Plain bearing for the free side of a forked robot joint. The servo drives one cheek of the fork; your part carries the other on a fixed stub and turns back and forth with the cheek, unlubricated.

All heights are along the axis from the servo's middle. The stub is part of the servo's case, of nylon with 30 % glass fibre (PA6-GF30). It is 6 mm in diameter and ends at 17.55 mm. A shoulder screw in its end retains the bearing: shoulder 3.5 mm across and 1.6 long, head 5.5 across and 1.5 high.

The cheek has a 9 mm hole from 18.5 to 20.8 mm, then a pocket with round ends 18.8 mm across and flats 15.2 mm apart. At the elbows the cheek has no hole, and goes on over the mounted bearing: its pocket is open toward the servo and closed at 22.05 mm. From 20.8 mm on, that pocket's flats are 15.28 mm apart, and its round ends are 18.08 mm across and must centre the cheek. A cap begins at 22.7 mm. The servo's case ends at 14.5 mm.

Radial load is up to 80 N at peak. Fourteen a robot make 140,000 a year.

Acetal runs dry on a smooth stub with little friction, and at 140,000 a year it is injection moulded to size. But the stub's glass fibres can scour it once the moulded skin over them has worn off. How long the bore lasts is open: before the mould is cut, run loaded joints back and forth for as long as the robot must last. If the bore wears out sooner, the servo needs a smooth steel stub.

The hub is 8.9 mm across and passes through the cheek's 9 mm hole; the elbow's cheek has none, and goes on over the flange. Its 6.2 mm bore bears on about 2 mm of stub, so 80 N gives 80 / (6 x 2) = 6.7 MPa.

A 1.2 mm flange lies in the cheek's pocket, 18 mm across with flats 15 mm apart. The flats make the disc turn with the cheek, so that the sliding happens on the stub. The round ends centre the elbow's cheek with 0.04 mm of play a side. The flange's top, at 22 mm, is 0.05 mm short of that pocket's end; if they touch, nothing rubs, as both turn together.

Inside, a 1.2 mm web sits between stub and screw head. The screw's shoulder is 1.6 mm long, which leaves 0.4 mm of end play, so tightening the screw can't lock the joint. The head sinks below the flange's top, clear of the cap. A small dimple in the flange hides the gate's scar.

The part in OpenSCAD (millimetres):

```openscad
// Idler disc. The fork's second bearing: it runs on the servo's stub, and its flats hold it in the cheek.

$fn = 96;

SHUT_OFF = 3.5;
DIMPLE = [1.5, 0.55];  // width and depth of the hollow that a pin gate's scar is sunk in
SERVO_TIP = 17.55;
STUB_D = 6;
HUB_FOOT = 15;
HORN_D = 18;
IDLER_TOP = 22;
IDLER_FLATS = 15;
IDLER_NECK = 1.6;
IDLER_GATE = [0, 4.3];
CHEEK_SEAT = 20.8;
CHEEK_BORE = 9;

bore = STUB_D / 2 + 0.1;
step = SERVO_TIP + 0.2;
hub = CHEEK_BORE / 2 - 0.05;
eps = 0.01;

// A half section of [radius, z], to revolve about z.
module lathe(points) {
    rotate_extrude() polygon(points);
}

// A disc with two flats.
module idler_outline() {
    intersection() {
        circle(d = HORN_D);
        square([30, IDLER_FLATS], center = true);
    }
}

// The hollow for the gate's scar; with draft it grows toward the top.
module dimple() {
    depth = DIMPLE[1] + eps;
    translate([IDLER_GATE[0], IDLER_GATE[1], IDLER_TOP - DIMPLE[1]])
        cylinder(h = depth, r1 = DIMPLE[0] / 2, r2 = DIMPLE[0] / 2 + depth * tan(SHUT_OFF));
}

difference() {
    union() {
        translate([0, 0, CHEEK_SEAT])
            linear_extrude(IDLER_TOP - CHEEK_SEAT) idler_outline();
        lathe([
            [0, HUB_FOOT], [hub - 0.3, HUB_FOOT], [hub - 0.05, HUB_FOOT + 0.4],
            [hub, CHEEK_SEAT], [hub, CHEEK_SEAT + eps], [0, CHEEK_SEAT + eps]
        ]);
    }
    lathe([
        [0, HUB_FOOT - eps], [bore + 0.25, HUB_FOOT - eps], [bore + 0.25, HUB_FOOT],
        [bore, HUB_FOOT + 0.3], [bore, step], [1.85, step],
        [1.85, SERVO_TIP + IDLER_NECK - 0.2], [2.95, SERVO_TIP + IDLER_NECK - 0.2],
        [3, IDLER_TOP], [3, IDLER_TOP + eps], [0, IDLER_TOP + eps]
    ]);
    dimple();
}
```
